- Fixed half of a small outrunner motor that drives a racing propeller. Holds the bearings and stator and bolts to an arm.
- Datum: motor axis; z = 0 is the arm's top face.
- Four M3 screws from below, on a cross of 16 and 19 mm, reach z = 3.
- Two bearings, 3 × 7 × 3 mm: one with its lower face at z = 0.1, the other with its upper face at z = 11.
- The shaft runs through both, with a 6 mm clip below the lower one.
- Stator: 9 mm bore, 5 mm high, underside at z = 4.8. Its coils reach down to z = 3.6.
- A rotating ring, 27.9 mm across, has its lower edge at z = 3.8.
- Three motor leads, 1.8 mm thick, leave side by side along the arm, at 45° to the screw cross.
- Loads: 8.5 N upward through the lower bearing; 0.11 N m on the stator.
- The coils need cooling air. Dusty outdoor use.
- 4,000 a year.

Both bearings must share one axis with the stator, so the base is one turned piece of 6061: a flange with a central tube. The flange is 3.3 mm high, 0.3 mm below the coils and 0.5 mm below the ring.

The bearing seats are 7.02 mm, with room for retaining compound. Between them a land remains, bored to only 6 mm. Thrust pulls the lower bearing up against it, so the bond doesn't carry that load alone.

The tube is 8.96 mm outside, which leaves a glue line in the stator's bore. A 10.6 mm shoulder sets the stator's height. At 0.11 N m the glue sees about 0.2 MPa.

Milling from below leaves four feet, 6.8 mm wide, round the M3 threads. Between them, windows let air to the coils, and a thin rim ties the feet together. The notch under the rim is 1.6 mm high, but 2.3 mm on one side, where the leads pass.

CAD program (build123d, mm):

```python
"""Motor base."""

from build123d import *

MOTOR_CROSS = (16, 19)
BASE_D = 27.9
BASE_H = 3.3
BASE_RIM_D = 24.8
FOOT_W, NOTCH_H, LEAD_NOTCH_H, NOTCH_R = 6.8, 1.6, 2.3, 3
STATOR_Z = 4.8
TUBE_D, TUBE_H, SHOULDER_D, LAND_D = 9, 11, 10.6, 6
BEARING_D = 7
BEARING_W = 3
BEARING_Z = 0.1
POCKET_R = 1.3
BOND = 0.04
BEARING_PLAY = 0.02
MOTOR_HOLES = [(way * MOTOR_CROSS[0] / 2, 0) for way in (1, -1)] + [(0, way * MOTOR_CROSS[1] / 2) for way in (1, -1)]


def rounded(corners):
    """A face through (x, y, radius) corners."""
    with BuildSketch(mode=Mode.PRIVATE) as face:
        with BuildLine():
            Polyline([corner[:2] for corner in corners], close=True)
        make_face()
        for x, y, radius in corners:
            if radius:
                fillet(face.vertices().sort_by_distance((x, y, 0))[0], radius)
    flat = face.sketch.face()
    return flat if flat.normal_at().Z > 0 else -flat


def turned(profile):
    """A section of (radius, height) points, to be revolved about z."""
    with BuildSketch(Plane.XZ, mode=Mode.PRIVATE) as section:
        with BuildLine():
            Polyline(profile, close=True)
        make_face()
    return section.sketch


def base_notch():
    """The room between two feet of the motor base, open at the rim."""
    edge, out = FOOT_W / 2, BASE_D / 2 + 2
    return rounded([(edge, edge, NOTCH_R), (out, edge, 0), (out, out, 0), (edge, out, 0)])


def base_window():
    with BuildSketch(mode=Mode.PRIVATE) as window:
        add(base_notch())
        Circle(BASE_RIM_D / 2, mode=Mode.INTERSECT)
        fillet(window.vertices().sort_by_distance((0, 0, 0))[-2:], POCKET_R)
    return window.sketch


def base_section():
    """Outside and inside of the motor base, each from the underside up."""
    tube, seat, land = (TUBE_D - BOND) / 2, (BEARING_D + BEARING_PLAY) / 2, LAND_D / 2
    outside = [(BASE_D / 2 - 0.2, 0), (BASE_D / 2, 0.2), (BASE_D / 2, BASE_H - 0.2), (BASE_D / 2 - 0.2, BASE_H), (SHOULDER_D / 2, BASE_H),
               (SHOULDER_D / 2, STATOR_Z), (tube, STATOR_Z), (tube, TUBE_H - 0.5), (tube - 0.3, TUBE_H)]
    inside = [(seat + 0.3, 0), (seat, 0.3), (seat, BEARING_Z + BEARING_W), (land, BEARING_Z + BEARING_W),
              (land, TUBE_H - BEARING_W), (seat, TUBE_H - BEARING_W), (seat, TUBE_H - 0.3), (seat + 0.3, TUBE_H)]
    return outside, inside


outside, inside = base_section()
with BuildPart() as base:
    revolve(turned(outside + inside[::-1]), Axis.Z)
    for shape, height in ((base_notch(), NOTCH_H), (base_window(), BASE_H)):
        with BuildSketch():
            with PolarLocations(0, 4):
                add(shape)
        extrude(amount=height, mode=Mode.SUBTRACT)
    extrude(base_notch(), LEAD_NOTCH_H, dir=(0, 0, 1), mode=Mode.SUBTRACT)  # the leads leave toward +x +y
    with Locations(*MOTOR_HOLES):
        Hole(1.5)

result = base.part
```
